Cartons run against this piece at the end of a roller conveyor and wait there for a robot. Datum: x from the ends of the side rails, into the conveyor; y from its middle; z from the floor; mm.

- Rails: z 618 to 708, open flanges out to y ±253. Their raw ends should be covered.
- Side guides: outer faces at y ±218, up to z 800; their feet lie on the rails, with a bend that reaches z 714.
- M6 studs stand outward from the guides at x 22, z 745 and 780, and reach y ±231. The guides are joined to this piece from inside, before all three go onto the rails together.
- Roller tops at z 715. Nothing may stand into the lane between the guides, apart from the stopping face at its end.
- Cartons: 400 wide, 12 kg, 0.4 m/s; the rollers then push with up to 120 N.
- Indoor, 200 a year.

A carton arrives with only ½ x 12 x 0.4² = 1 J, so sheet is enough: 3 mm DC01, laser-cut with two bends and painted.

The plate lies across the conveyor, 3 mm off the rails' ends. Its ears turn back along the outside of the guides, where the studs already are, so no screw or edge enters the lane. They are 42 mm long and have two 6.6 mm holes each.

The stopping face reaches from the rollers up to z 800, level with the guides. The ears begin at z 722, above the bend in the guides' feet. Below z 716 the same plate widens to y ±253 and runs down to z 618, which hides the open ends of both rails.

That skirt also helps in bending: the plate is 182 mm high in the middle, and 120 N there, taken as a point load, gives about 50 MPa.

The part in build123d (millimetres):

```python
"""End stop. A plate across the rails' ends, with two ears that are held on the guides' studs. Here the rails' ends lie at x 962, not 0."""

from build123d import *

X, Y, Z, ORIGIN = Vector(1, 0, 0), Vector(0, 1, 0), Vector(0, 0, 1), Vector(0, 0, 0)
CUT = Mode.SUBTRACT
CLEARANCE = {3: 3.4, 4: 4.5, 5: 5.5, 6: 6.6, 8: 9, 10: 11, 12: 13.5}
CONVEYOR_X = (962, 1872)
CONVEYOR_HALF = 215
RAIL_Z = (618, 708)
RAIL_FLANGE = 38
RAIL_THICK = 3
GUIDE_TOP = 800


def facing(point, way):
    """The plane through a point that looks along way."""
    return Plane(point, x_dir=Y if abs(way.X) > 0.9 else X - way * way.X, z_dir=way)


def moved(points, by):
    return [p + by for p in points]


def spun(outline):
    """A solid of revolution about Z through (diameter, z); a third number is the radius of the arc that ends there."""
    with BuildPart() as solid:
        with BuildSketch(Plane.XZ):
            with BuildLine():
                for a, b in zip(outline, [*outline[1:], outline[0]]):
                    if len(b) > 2:
                        RadiusArc((a[0] / 2, a[1]), (b[0] / 2, b[1]), b[2])
                    else:
                        Line((a[0] / 2, a[1]), (b[0] / 2, b[1]))
            make_face()
        revolve(axis=Axis.Z)
    return solid.part


def turned(outline, points=(ORIGIN,), way=Z, mode=Mode.ADD):
    solid = spun(outline)
    add([facing(p, way) * solid for p in points], mode=mode)


def drum(d, start, end, points=(ORIGIN,), way=Z, bore=0, mode=Mode.ADD):
    turned([(bore, start), (d, start), (d, end), (bore, end)], points, way, mode)


def holes(points, way, d, depth):
    """Plain holes from mouths that look along way."""
    drum(d, -depth, 0, points, way, mode=CUT)


def prism(plane, points, thick, mode=Mode.ADD):
    with BuildSketch(plane) as outline:
        Polygon(*points, align=None)
    extrude(outline.sketch, thick, dir=plane.z_dir, mode=mode)


def strip(plane, points, thick, length):
    """Sheet bent along a line of corners, lying to the left of it, with an inside radius of one thickness."""
    line = [Vector(p) for p in points]
    ways = [(b - a).normalized() for a, b in zip(line, line[1:])]
    normals = [Z.cross(w) for w in (ways[0], *ways, ways[-1])]
    other = [p + (m + n) * (thick / (1 + m.dot(n))) for p, m, n in zip(line, normals, normals[1:])]
    with BuildSketch() as outline:
        Polygon(*line, *other[::-1], align=None)
        for k in range(1, len(line) - 1):
            left = ways[k - 1].cross(ways[k]).Z > 0
            for corner, radius in ((other[k], thick * (1 if left else 2)), (line[k], thick * (2 if left else 1))):
                fillet(outline.vertices().sort_by_distance(corner)[0], radius)
    extrude(plane * outline.sketch, length, dir=plane.z_dir)


STOP_STUDS = [Vector(CONVEYOR_X[0] + 22, CONVEYOR_HALF, z) for z in (745, 780)]  # clinched flush with the lane
STOP_FACE = CONVEYOR_X[0] - 2 * RAIL_THICK

half, face, ear = CONVEYOR_HALF + 2 * RAIL_THICK, STOP_FACE, 42
low = RAIL_Z[1] + 14
with BuildPart() as stop:
    strip(Plane.XY.offset(low), [(face + ear, half), (face, half), (face, -half), (face + ear, -half)], RAIL_THICK, GUIDE_TOP - low)
    skirt = [(half - 4 * RAIL_THICK, low), (half - 4 * RAIL_THICK, low - 6), (CONVEYOR_HALF + RAIL_FLANGE, low - 6), (CONVEYOR_HALF + RAIL_FLANGE, RAIL_Z[0])]
    prism(Plane.YZ.offset(face), skirt + [(-y, z) for y, z in skirt[::-1]], RAIL_THICK)
    holes(moved(STOP_STUDS, Y * 2 * RAIL_THICK), Y, CLEARANCE[6], 2 * half)

result = stop.part
```
